This is the inboard half of a toy car's greased gearbox, 100,000 a year. Datums are the wheel axle and the joint with the other half; sizes in mm. A journal, 4.27 across at depth 1.1 and narrowing 0.6 degrees a side, ends at depth 4.5 and may press with 40 N. A 2 mm steel pin, 11.25 ahead, reaches depth 7.8. Gears on them, 18.75 and 13.9 across, end at depths 1 and 4. A motor, 20.1 round with flats 15.1 apart parallel to the joint, starts 24.5 ahead, with a nose 6.15 across and 1.6 long toward the axle; a soft strap, its bar 31.4 ahead, holds it. M2.5 screws cross 20.6 ahead, 8.75 above and below, with 3.5 x 0.8 collars entering the outer face, 9.5 deep. Two 2 mm tapping screws enter 6.4 deep, 22 ahead and 4.9 off centre. The other half has 1.9 mm locating holes 8.3 behind (8.3 off centre) and 7.1 ahead (9.4 off). A board lies 11.3 above the axle.

Two bearings, half a motor seat and several screws in one piece call for a moulding. ABS is stiff and takes tapping screws. Walls are 1.2 mm, and 1.05 mm round the motor, with 1 degree of draft.

The journal's bore opens at 4.37 mm and narrows with the shaft, so the play stays 0.1 mm along its length. Forty newtons on about 3 mm of bearing is some 3 MPa. The pin's bore is 2.02 mm, a push fit. Both bores stand in bosses whose ends also stop the gears, at depths 1.1 and 4.05.

The pin sets the two halves to each other. The four 1.6 mm pegs therefore have 0.3 mm of room in their holes and only stop the halves turning about it.

The neck holds the motor with 0.1 mm all round and carries a hook for the strap. Seats of 3.7 mm take the collars. Because the drafted top would meet the board unevenly, small undrafted lands bear on it.

CAD program (build123d, mm):

```python
"""Gearbox case. z runs along the wheel axle, from the joint into this half; x runs ahead and y up.
CASE_SCREW_SEAT, CROWN_BACK, SECOND_Z and OUTPUT_Z are measured the other way, from the joint toward the wheel."""

import math
from build123d import *

LOW = (Align.CENTER, Align.CENTER, Align.MIN)
HIGH = (Align.CENTER, Align.CENTER, Align.MAX)
AHEAD = (Align.MIN, Align.CENTER)
RIGHT, LEFT = -1, 1
SIDES = (RIGHT, LEFT)
DRAFT = 1
SLOPE = math.tan(math.radians(DRAFT))
FIT_DRAFT = 0.6  # in holes and on shafts
FIT_SLOPE = math.tan(math.radians(FIT_DRAFT))
LEAD_IN = 0.3
BOX_REAR, BOX_FRONT = -11.2, 25.6
BOX_H, BOX_HALF, BOX_R = 22.6, 9.5, 4.5
BOX_WALL = 1.2
CEILING = BOX_HALF - BOX_WALL
NECK_END, NECK_R, NECK_FLAT = 36.2, 11.2, 8.7
LUG_L, LUG_W, LUG_T, LUG_HOLE = 5, 5, 1.3, 2.6
MOUNT_X, MOUNT_PITCH = 20.6, 17.5
MOUNT_HOLE, MOUNT_BOSS = 2.7, 5.2
LAND_W, LAND_PITCH = 1.5, 7  # square lands on the drafted box, which bear on the board
CASE_SCREW_X, CASE_SCREW_Y, CASE_SCREW_SEAT = 22, 4.9, 7.6
CASE_SCREW_L, CASE_SCREW_BOSS = 14, 4.3
PEG_PLACES = ((-8.3, 8.3), (7.1, 9.4))
PEG_D = 1.6
PEG_L = 2
PEG_POST = 2.2
HOOK_TIP, HOOK_POST, HOOK_BACK, HOOK_WINDOW = 29.5, 31, 32.3, 28.4
HOOK_W, HOOK_UNDER, HOOK_TOP = 5, 10, 11
MODULE = 0.5
FAST_PINION = 9
FAST_WHEEL = 36
PIN_X = MODULE * (FAST_PINION + FAST_WHEEL) / 2
PIN_D = 2
PIN_PLAY = 0.02
RUN_PLAY = 0.1
END_PLAY = 0.1
CROWN_BACK = -4
CROWN_LIFT = 0.05  # off the seat to which its teeth push it
SECOND_Z = (-1, 0.9, 5)  # back, step, top of the pinion
OUTPUT_Z = (5.1, 7.4, 8.15)  # back, face, thrust collar
JOURNAL_D = 4.4
TAPPING_PILOT = 1.6
MOUNT_SCREW_D = 2.5
MOTOR_X, MOTOR_L, MOTOR_D, MOTOR_FLATS, MOTOR_PLAY = 24.5, 25, 20.1, 15.1, 0.1
MOTOR_NOSE_D = 6.15
MOTOR_NOSE_L = 1.6
BRACKET_T = 1
COLLAR_D, COLLAR_L, COLLAR_PLAY = MOUNT_SCREW_D + BRACKET_T, 0.8, 0.2  # the inner bracket's tapped collars, which pilot the gearbox


def both(x, y):
    return [(x, side * y) for side in SIDES]


def drafted(d, h, align=LOW):
    """A round boss that is d across at its free end and widens toward +z."""
    with BuildPart() as boss:
        Cone(d / 2, d / 2 + h * SLOPE, h, align=align)
    return boss.part


def tapered(d, h):
    """A pin or cored hole that is d across at z = 0 and narrows toward z = h."""
    with BuildPart() as pin:
        if h > 0:
            Cone(d / 2, d / 2 - h * FIT_SLOPE, h, align=LOW)
        else:
            Cone(d / 2 + h * FIT_SLOPE, d / 2, -h, align=HIGH)
    return pin.part


def flatted(d, flats):
    """A circle with two flats that face +y and -y."""
    with BuildSketch() as outline:
        Circle(d / 2)
        Rectangle(d + 1, flats, mode=Mode.INTERSECT)
    return outline.sketch


def box_outline(inset, front):
    with BuildSketch() as outline:
        with Locations((BOX_REAR + inset, 0)):
            Rectangle(front - BOX_REAR - inset, BOX_H - 2 * inset, align=AHEAD)
        fillet(outline.vertices().group_by(Axis.X)[0], BOX_R - inset)
    return outline.sketch


def peg_places():
    return [place for x, y in PEG_PLACES for place in both(x, y)]


def gear_room(peg_boss):
    """The hollow of one half, round its bosses."""
    with BuildPart() as room:
        extrude(box_outline(BOX_WALL, MOTOR_X - BOX_WALL), CEILING, taper=DRAFT)
        for d, places in ((MOUNT_BOSS, both(MOUNT_X, MOUNT_PITCH / 2)), (CASE_SCREW_BOSS, both(CASE_SCREW_X, CASE_SCREW_Y)), (peg_boss, peg_places())):
            with Locations(*places):
                add(drafted(d, BOX_HALF), mode=Mode.SUBTRACT)
        with BuildSketch():
            with Locations(*both(MOUNT_X, (CASE_SCREW_Y + BOX_H / 2) / 2)):
                Rectangle(MOTOR_X - MOUNT_X, BOX_H / 2 - CASE_SCREW_Y, align=AHEAD)
        extrude(amount=BOX_HALF, taper=-DRAFT, mode=Mode.SUBTRACT)
    return room.part


def motor_seat():
    """The room of an FA-130 motor, with a lead-in at the neck's mouth; its front bears on the drafted wall at its two flats."""
    with BuildPart() as seat_room:
        extrude(motor_section(-MOTOR_PLAY, MOTOR_X - 1), MOTOR_L, dir=(1, 0, 0))
        loft([motor_section(-MOTOR_PLAY, NECK_END - LEAD_IN), motor_section(-MOTOR_PLAY - LEAD_IN, NECK_END)], ruled=True)
        split(bisect_by=Plane((MOTOR_X, 0, MOTOR_FLATS / 2), z_dir=(1, 0, -FIT_SLOPE)))
    return seat_room.part


def lead_in(d):
    """The chamfer at the mouth of a bore that opens toward +z at z = 0."""
    with BuildPart() as mouth:
        Cone(d / 2 - 0.1, d / 2 + LEAD_IN, LEAD_IN + 0.1, align=HIGH)
    return mouth.part


def hook_window():
    """The room under the strap hook, open through the neck."""
    with BuildPart() as window:
        with BuildSketch(Plane.XY.offset(MOTOR_FLATS / 2)), Locations((HOOK_WINDOW, 0)):
            Rectangle(HOOK_POST + 0.2 - HOOK_WINDOW, HOOK_W + 0.5, align=AHEAD)
        extrude(amount=HOOK_UNDER - MOTOR_FLATS / 2, taper=4)
    return window.part


def gearbox_half(peg_boss):
    """What case and cover share: box, neck, lug, strap hook, motor seat and mounting holes."""
    with BuildPart() as neck:
        with BuildSketch(), Locations((BOX_FRONT - 1, 0)):
            Rectangle(NECK_END - BOX_FRONT + 1, BOX_H + 2, align=AHEAD)
        extrude(amount=NECK_FLAT, taper=DRAFT)
        with Locations(Plane.YZ):
            Cylinder(NECK_R, NECK_END + 1, align=LOW, mode=Mode.INTERSECT)
    with BuildPart() as half:
        extrude(box_outline(0, BOX_FRONT), BOX_HALF, taper=DRAFT)
        fillet(half.edges().group_by(Axis.Z)[-1], 0.5)
        add(neck)
        with Locations(*both(MOUNT_X, (BOX_H - BOX_WALL / 2) / 2)), GridLocations(LAND_PITCH, 0, 2, 1):
            Box(LAND_W, BOX_WALL / 2, BOX_HALF - 0.5, align=LOW)
        with BuildSketch():
            with Locations((BOX_REAR, 0)):
                RectangleRounded(2 * LUG_L, LUG_W, 1)
            with Locations((BOX_REAR - LUG_L / 2, 0)):
                Circle(LUG_HOLE / 2, mode=Mode.SUBTRACT)
        extrude(amount=LUG_T)
        add(gear_room(peg_boss), mode=Mode.SUBTRACT)
        add(motor_seat(), mode=Mode.SUBTRACT)
        with Locations(Plane.YZ.offset(MOTOR_X)):
            Cylinder(MOTOR_NOSE_D / 2 + MOTOR_PLAY / 2, MOTOR_NOSE_L + 0.2, align=HIGH, mode=Mode.SUBTRACT)
            add(lead_in(MOTOR_NOSE_D + MOTOR_PLAY), mode=Mode.SUBTRACT)
        with BuildSketch(Plane.XZ):
            Polygon((HOOK_POST, NECK_FLAT), (HOOK_BACK, NECK_FLAT), (HOOK_BACK, HOOK_TOP - 0.5), (HOOK_BACK - 0.5, HOOK_TOP), (HOOK_TIP + 0.3, HOOK_TOP),
                    (HOOK_TIP, HOOK_TOP - 0.3), (HOOK_TIP, HOOK_UNDER), (HOOK_POST, HOOK_UNDER), align=None)
        extrude(amount=HOOK_W / 2, both=True)
        add(hook_window(), mode=Mode.SUBTRACT)
        with Locations(*both(MOUNT_X, MOUNT_PITCH / 2)):
            add(tapered(MOUNT_HOLE + 2 * BOX_HALF * FIT_SLOPE, BOX_HALF), mode=Mode.SUBTRACT)
    return half.part


def motor_section(inset, x):
    return Plane.YZ.offset(x) * flatted(MOTOR_D - 2 * inset, MOTOR_FLATS - 2 * inset)


shaft_seat, pin_seat = END_PLAY - SECOND_Z[0], CROWN_LIFT - CROWN_BACK
bore = JOURNAL_D - 2 * (OUTPUT_Z[0] + shaft_seat) * FIT_SLOPE + RUN_PLAY
with BuildPart() as case:
    add(gearbox_half(PEG_POST))
    with Locations((0, 0, shaft_seat)):
        add(drafted(JOURNAL_D + 2.4, CEILING - shaft_seat))
        add(tapered(bore, CEILING - shaft_seat), mode=Mode.SUBTRACT)
        Cone(bore / 2 + 0.3, bore / 2 - 0.1, 0.4, align=LOW, mode=Mode.SUBTRACT)
    with Locations((PIN_X, 0, pin_seat)):
        add(drafted(PIN_D + 2.2, CEILING - pin_seat))
        Cylinder((PIN_D + PIN_PLAY) / 2, CEILING - pin_seat, align=LOW, mode=Mode.SUBTRACT)
        Cone(PIN_D / 2 + LEAD_IN, PIN_D / 2, 1, align=LOW, mode=Mode.SUBTRACT)
    with Locations(*both(MOUNT_X, MOUNT_PITCH / 2)), Locations((0, 0, BOX_HALF)):  # seats of the inner bracket's collars
        Hole((COLLAR_D + COLLAR_PLAY) / 2, COLLAR_L + 0.2)
    with Locations(*both(CASE_SCREW_X, CASE_SCREW_Y)):
        add(tapered(TAPPING_PILOT + 0.05, CASE_SCREW_L - CASE_SCREW_SEAT + 1.5), mode=Mode.SUBTRACT)
    with Locations(*peg_places()):
        Cylinder(PEG_D / 2, PEG_L, align=HIGH)
    chamfer(case.edges().group_by(Axis.Z)[0], 0.3)

result = case.part
```
